- Small gear of a servo's second reduction, spinning at 4,770 rpm on a fixed, greased 2 mm hardened pin.
- Datum: the shoulder under it, z 0. The next gear on the pin starts at z 3.3; the two share 0.2 of end float.
- Drives a 45-tooth brass wheel: module 0.3, 20°, profile shift -0.4, 8.55 away, face z 1.65 to 2.95. Ratio 12:45.
- Its lower end carries an acetal wheel, moulded round it, which may grip it up to z 1.25 and brings 26 mN m at stall.
- The shop can't grind or lap bores under 3 mm.
- Yearly need: 20,000.

At stall the teeth push with 26 / 1.8 = 14 N, and at full speed the bore slides on its pin at 0.5 m/s. Case-hardened steel stands both. The part is turned, reamed, hobbed and hardened. The bore is reamed to 2.04 beforehand, since it can't be ground later, and that leaves room for grease.

Twelve teeth with a shift of +0.4 match the wheel. The shift also lifts the root circle to 3.09, so 0.52 of steel remains over the bore.

Overall length is 3.2. The toothed part is 2 long and covers the wheel's 1.3 face wherever the float puts it. Below it a hub, 3 across and 1.2 long, lies just under the root circle, so the hob passes clear. It is knurled, so that the acetal can't turn on it.

The part in CadQuery (millimetres):

```python
"""Pinion A."""

from math import acos, cos, pi, radians, sin, tan
import cadquery as cq

FAST_STAGE = (0.3, 12, 45, 0.4, 20)  # module, pinion teeth, wheel teeth, the shift that the pinion gains and the wheel gives up, pressure angle
BACKLASH = 0.015
FAST_BORE = 2.04  # the wheel is moulded on, so the bore stays plain
HUB_D = 3  # knurled, though drawn smooth
HUB_A_L = 1.2
PINION_A_L = 3.2
TURNED_BREAK = 0.15


def tip_radius(gear):
    module, teeth, shift, _ = gear
    return module * (teeth / 2 + 1 + shift)


def pinion_of(stage):
    return stage[0], stage[1], stage[3], stage[4]


def gear_plan(plane, gear, backlash=BACKLASH):
    """An involute spur gear with a tooth on +x."""
    module, teeth, shift, pressure_angle = gear
    alpha, pitch_r = radians(pressure_angle), module * teeth / 2
    base_r, tip_r, root_r = pitch_r * cos(alpha), tip_radius(gear), pitch_r - module * (1.25 - shift)
    foot_r, thickness = max(base_r, root_r), module * (pi / 2 + 2 * shift * tan(alpha)) - backlash
    radii = [foot_r + (tip_r - foot_r) * (k / 4) ** 1.5 for k in range(5)]

    def half(r):
        roll = acos(min(1, base_r / r))
        return thickness / (2 * pitch_r) + tan(alpha) - alpha - tan(roll) + roll

    def at(r, angle):
        return r * cos(angle), r * sin(angle)

    step = 2 * pi / teeth
    plan = plane.moveTo(*at(root_r, -half(foot_r)))
    for middle in (k * step for k in range(teeth)):
        if root_r < base_r:
            plan = plan.lineTo(*at(foot_r, middle - half(foot_r)))
        plan = (
            plan.spline([at(r, middle - half(r)) for r in radii[1:]], includeCurrent=True)
            .threePointArc(at(tip_r, middle), at(tip_r, middle + half(tip_r)))
            .spline([at(r, middle + half(r)) for r in radii[-2::-1]], includeCurrent=True)
        )
        if root_r < base_r:
            plan = plan.lineTo(*at(root_r, middle + half(foot_r)))
        plan = plan.threePointArc(at(root_r, middle + step / 2), at(root_r, middle + step - half(foot_r)))
    return plan.close()


hub = cq.Workplane("XY").circle(HUB_D / 2).extrude(HUB_A_L).faces("<Z").edges().chamfer(TURNED_BREAK)
toothing = gear_plan(cq.Workplane("XY", origin=(0, 0, HUB_A_L)), pinion_of(FAST_STAGE)).extrude(PINION_A_L - HUB_A_L)
bore = cq.Workplane("XY").circle(FAST_BORE / 2).extrude(PINION_A_L)

result = hub.union(toothing).cut(bore)
```
